On a forklift mast, hoses run over pulleys beside the chain sheaves. They must travel exactly with the chain, whose centre line bends at 80 mm radius.

Take the sheave holder's outer face as datum. The pulley turns on a 30 mm steel pin that sticks out of it by 44.6 mm. A washer, 36 mm across and 6 mm thick, is screwed to the pin's end and keeps the pulley on. The fullest pulley carries two 12 mm hoses, 8 and 21.8 mm from the datum, and a 17 mm hose at 39.6 mm, which may not bend tighter than 51 mm. The others carry some thinner cables in the same places. Other mast parts pass 60 mm from the datum.

The pulley turns at about 25 rpm, now and then, and nobody will grease it. Allow 500 N from the hoses. There are three on a truck, so 900 a year.

Nobody greases it, so I make it of acetal, which runs dry on a steel pin. It is turned from rod. The bore is 30.3 mm, and over its 44 mm length 500 N presses with only 0.4 MPa.

To keep the hoses level with the chain, each groove's floor lies half a hose below 80 mm radius: 148 mm diameter for the two 12 mm hoses and 143 mm for the 17 mm one. The large hose then bends at 71.5 mm on its inner side, above its 51 mm limit. The grooves are 0.2 mm wider than their hoses, and the 166 mm rim stands 3 mm above the hoses' centre lines, which guides them while they are taut.

The pulley is 51 mm wide. The washer lies in a recess 38 mm across and 7 mm deep, so nothing sticks out past the pulley, and the other mast parts pass 8.7 mm away.

The model, in build123d:

```python
"""Hose pulley. z runs outward along the pin from the pulley's inner face, which stands 0.3 mm off the sheave holder's outer face."""

import math
from functools import cache
from build123d import *

CHAIN_R = 80
HOSE_D = 12
LIFT_HOSE_D = 17
PIN_D = 30
GROOVES = (7.7, 21.5, 39.3)
PULLEY_B = 51
PULLEY_RECESS = (38, 7)  # the pin's end washer lies sunk in the pulley, and so clears the mast parts that pass its end
Z = Vector(0, 0, 1)
CUT = Mode.SUBTRACT
LOW = (Align.CENTER, Align.CENTER, Align.MIN)


def outline(corners, inset=0):
    """A face from corners (x, y) or (x, y, radius), counter-clockwise, drawn in by inset."""
    points, ends = [Vector(c[0], c[1]) for c in corners], []
    for k, corner in enumerate(corners):
        a, b = (points[k] - points[k - 1]).normalized(), (points[(k + 1) % len(points)] - points[k]).normalized()
        turn = math.atan2(a.cross(b).Z, a.dot(b))
        middle = (Z.cross(a) + Z.cross(b)).normalized()
        point = points[k] + middle * (inset / math.cos(turn / 2))
        r = corner[2] - inset * math.copysign(1, turn) if len(corner) > 2 else 0
        back = r * abs(math.tan(turn / 2))
        ends.append((point - a * back, point + middle * math.copysign(r / math.cos(turn / 2) - r, turn), point + b * back, r))
    edges = []
    for k, (start, middle, end, r) in enumerate(ends):
        edges += [Edge.make_line(ends[k - 1][2], start)] + ([Edge.make_three_point_arc(start, middle, end)] if r else [])
    return Face(Wire(edges))


def lathe(*corners):
    """The half section of a round piece from (diameter, z) corners."""
    return Plane.XZ * outline([(c[0] / 2, *c[1:]) for c in corners])


def boss(d, z0, z1, points=((0, 0),), mode=Mode.ADD):
    with Locations(*[(x, y, z0) for x, y in points]):
        Cylinder(d / 2, z1 - z0, align=LOW, mode=mode)


def groove(d, root, z, width):
    return [(d, z), (root, z), (root, z + width), (d, z + width)]


@cache
def make_hose_pulley():
    rim = 2 * CHAIN_R + 6
    grooves = [corner for z, d in zip(GROOVES, (HOSE_D, HOSE_D, LIFT_HOSE_D)) for corner in groove(rim, 2 * CHAIN_R - d, z - d / 2 - 0.1, d + 0.2)]
    with BuildPart() as p:
        revolve(lathe((PIN_D + 0.3, 0), (rim, 0), *grooves, (rim, PULLEY_B), (PIN_D + 0.3, PULLEY_B)), Axis.Z)
        boss(PULLEY_RECESS[0], PULLEY_B - PULLEY_RECESS[1], PULLEY_B, mode=CUT)
    return p.part


result = make_hose_pulley()
```
